Design the holder that carries one suction cup on a bag opener's cup bar. Operators reset the cups with hand keys when the bag size changes.

- Bar: 20 mm square, with a slot along the middle of its front face for M4 slot nuts. Datums are that face and the bar's edge nearest the film.
- Cup stem: an M12 stud, clamped between a 17 mm hexagon and a nut 18 mm across flats. The hexagon seats 2 mm beyond the datum edge, towards the film. The stem's axis is square to the film and normally 21 mm in front of the bar.
- Adjustment: along the bar, ±3 mm towards the film, and outwards to 30 mm from the bar. The stem should come out with its tube attached.
- Cups stand at least 80 mm apart; the outermost is 25 mm from the bar's end.
- Load: 62 N along the stem, a quarter of the slide's 247 N push.
- Wiped daily; must not rust.
- 320 a year, no tooling budget.

Three directions of adjustment come from two kinds of slot and the bar itself. The bracket is one piece of 2 mm sheet in 304, which stands daily wiping without a coating. It is laser-cut and bent once, so it needs no die of its own.

A plate 50 mm wide lies on the bar. Its two upright slots, 12 × 4.5 mm, give the M4 screws 4 mm of travel each way. They stand 40 mm apart, so a key reaches them past the stem's nut.

A tongue, 26 mm wide and 43 mm long, is bent out from between two legs. Its 12.4 mm slot is open at the tip: loosen the nut, and the stem slides out with its tube on. The cuts beside the tongue run 1 mm past the bend, so the sheet doesn't tear there.

With the cup 30 mm out, the bend's root sees 62 N × 29 mm / (26 × 2² / 6) = 104 MPa. Sheet of 1.5 mm would reach about 185 MPa, close to the yield of 304 at about 205.

The model, in CadQuery:

```python
"""Cup bracket. The bar's front face is at x = 0 and its edge nearest the film at z = 2; the film lies towards -z."""

import cadquery as cq

CLEARANCE = {3: 3.4, 4: 4.5, 5: 5.5, 6: 6.6, 8: 9, 10: 11}
SHEET, SHEET_BEND = 2, 2
STEM_THREAD = 12
BAR_SIZE = 20
CUP_BRACKET_WIDTH, CUP_BRACKET_LEG, CUP_BRACKET_HOLES, TONGUE_WIDTH, TONGUE_LENGTH = 50, 10, 40, 26, 43
CUP_BRACKET_SLOT, TONGUE_SLOT = 12, 33

top, bend = SHEET + BAR_SIZE, SHEET + SHEET_BEND

# An L of sheet with its outer corner at the origin
tongue = (
    cq.Workplane("XZ")
    .polyline([(0, 0), (-TONGUE_LENGTH, 0), (-TONGUE_LENGTH, SHEET), (-SHEET, SHEET), (-SHEET, top), (0, top)])
    .close()
    .extrude(TONGUE_WIDTH / 2, both=True)
    .edges(cq.selectors.NearestToPointSelector((-SHEET, 0, SHEET)))
    .fillet(SHEET_BEND)
    .edges(cq.selectors.NearestToPointSelector((0, 0, 0)))
    .fillet(bend)
)

plate = (
    cq.Workplane("YZ")
    .center(0, (top - CUP_BRACKET_LEG) / 2)
    .rect(CUP_BRACKET_WIDTH, top + CUP_BRACKET_LEG)
    .extrude(-SHEET)
    .edges("|X")
    .fillet(SHEET)
)
notch = (
    cq.Workplane("YZ")
    .center(0, bend + 1 - top / 2)
    .rect(TONGUE_WIDTH + 2 * SHEET, top)
    .extrude(-SHEET)
)
holes = (
    cq.Workplane("YZ")
    .center(0, SHEET + BAR_SIZE / 2)
    .rarray(CUP_BRACKET_HOLES, 1, 2, 1)
    .slot2D(CUP_BRACKET_SLOT, CLEARANCE[4], 90)
    .extrude(-SHEET)
)
plate = plate.cut(notch).cut(holes)  # the tongue comes out of the notch

stem_slot = (
    cq.Workplane("XY")
    .center(-TONGUE_LENGTH, 0)
    .slot2D(2 * TONGUE_SLOT, STEM_THREAD + 0.4)
    .extrude(SHEET)
)

result = tongue.union(plate).cut(stem_slot)
```
